- Protects three motor leads where they lie on top of a drone's arm, against grass and propeller fragments.
- Leads: Ø2.1 mm each, side by side at 2.2 mm pitch, flat on the arm.
- Arm: flat anodised aluminium, at least 12.6 mm wide here.
- Datum: motor axis, measured inward along the arm. A sleeve on the leads ends at 22 mm and a plug begins at 77 mm. The cover must stay between them.
- At the plug the leads are about 5 mm above the arm, and they need room to bend down before they enter the cover.
- No load beyond airflow and handling; −20 to 45 °C.
- 20,000 a year.

The section never changes along the leads, so this is a length of extruded channel, sawn square. A moulded cover would need its own tool for a shape that a die gives by the metre.

Three leads at 2.2 mm pitch are 6.5 mm wide. The channel is 6.8 mm wide and 2.3 mm high inside, so it drops over them without pinching. Walls of 1 mm make it 8.8 × 3.3 mm outside, and the two upper edges are bevelled by 0.6 mm. It has no floor: the arm closes it, and the two 1 mm feet are glued down.

A length of 37 mm fits the 55 mm between sleeve and plug and leaves 18 mm, to be shared between the leads' bend at the plug and the gap at the sleeve.

PVC extrudes well and insulates. It stiffens at −20 °C, so a knock test in the cold is needed.

The part in build123d (millimetres):

```python
"""Front wire cover. x = 0 is its end toward the plug, 68.5 mm from the motor axis, and x runs toward the motor; z = 0 is the arm's top face."""

from collections import namedtuple
from build123d import *

Arm = namedtuple("Arm", "root angle length pivot fold cover plug")
FRONT = Arm(root=(15.25, -77), angle=-12.5, length=107.5, pivot=16.5, fold=87, cover=(39, 37), plug=(17.5, -4, 11, 11))
COVER_W, COVER_H, COVER_WALL = 8.8, 3.3, 1


def mirrored(half):
    return half + [(-x, *rest) for x, *rest in reversed(half)]


COVER_SECTION = mirrored([(COVER_W / 2 - COVER_WALL, COVER_H - COVER_WALL), (COVER_W / 2 - COVER_WALL, 0), (COVER_W / 2, 0),
                          (COVER_W / 2, COVER_H - 0.6), (COVER_W / 2 - 0.6, COVER_H)])
length = FRONT.cover[1]

with BuildPart() as cover:
    with BuildSketch(Plane.YZ):
        Polygon(*COVER_SECTION, align=None)
    extrude(amount=length, dir=(1, 0, 0))

result = cover.part
```
